Slot photo sensors beside a vertical slide need something to interrupt their beams. The flag sits on a spacer on the slide, 10 wide and 36 high, with holes for M3 at 12.5 above and below its centre, which is the datum. The sensors' slots are 5 wide, centred 48.5 to one side. Their mouths lie 2 mm behind the mounting face and their floors 10 mm behind it. With the slide at the top of its stroke, the home beam is 6 above the datum and the upper limit's beam 17 above. At the bottom, the lower limit's beam is 15 below. Home must be covered at the top, and each limit must trip only after the stroke's end, the upper one within 3 mm. It only carries its own weight. We build 24 a year.

The blade's ends decide when the sensors switch. It reaches from 6 below the datum to 15 above. At the top of the stroke it covers the home beam and trips the upper limit 2 mm later; at the bottom it trips the lower limit after 9 mm.

One piece of 1.5 mm 5052 sheet does this, cut by laser and folded once. A 10 x 36 foot with two 3.4 mm holes lies on the spacer. A strip 12 wide runs sideways to the slots, 2 mm in front of their mouths, and turns back into them. The blade goes 8.5 behind the mounting face, so it is 6.5 deep in the slot and 1.5 off its floor. In the 5 mm gap it has 1.75 on each side, enough for fitting by hand.

The part in CadQuery (millimetres):

```python
"""Lift flag."""

import cadquery as cq

CLEAR = {3: 3.4, 4: 4.5, 5: 5.5, 6: 6.6, 8: 9}
THIN_SHEET = 1.5
LIFT_SENSOR_X = 19
LIFT_FLAG_X = 67.5
LIFT_FLAG_BOLT = 12.5
FLAG_SPACER = (10, 12, 36)
LIFT_BLADE = (-6, 15)  # trips the upper limit 2 past the stroke

reach, t = LIFT_SENSOR_X - LIFT_FLAG_X, THIN_SHEET
outer, inner = reach - t / 2, reach + t / 2

# Sheet folded at right angles, inside radius t
flag = (
    cq.Workplane("XY")
    .polyline([(0, 0), (0, t), (outer, t), (outer, -8.5), (inner, -8.5), (inner, 0)])
    .close()
    .extrude(6, both=True)
    .edges(cq.selectors.NearestToPointSelector((outer, t, 0)))
    .fillet(2 * t)
    .edges(cq.selectors.NearestToPointSelector((inner, 0, 0)))
    .fillet(t)
)

blade = (
    cq.Workplane("XY", origin=(reach, -8.5, LIFT_BLADE[0]))
    .box(t, 6, LIFT_BLADE[1] - LIFT_BLADE[0], centered=(True, False, False))
)
spacer = cq.Workplane("XY").box(FLAG_SPACER[0], t, FLAG_SPACER[2], centered=(True, False, True))
holes = (
    cq.Workplane("XZ")
    .pushPoints([(0, -LIFT_FLAG_BOLT), (0, LIFT_FLAG_BOLT)])
    .circle(CLEAR[3] / 2)
    .extrude(-t)
)

result = flag.union(blade).union(spacer).cut(holes)
```
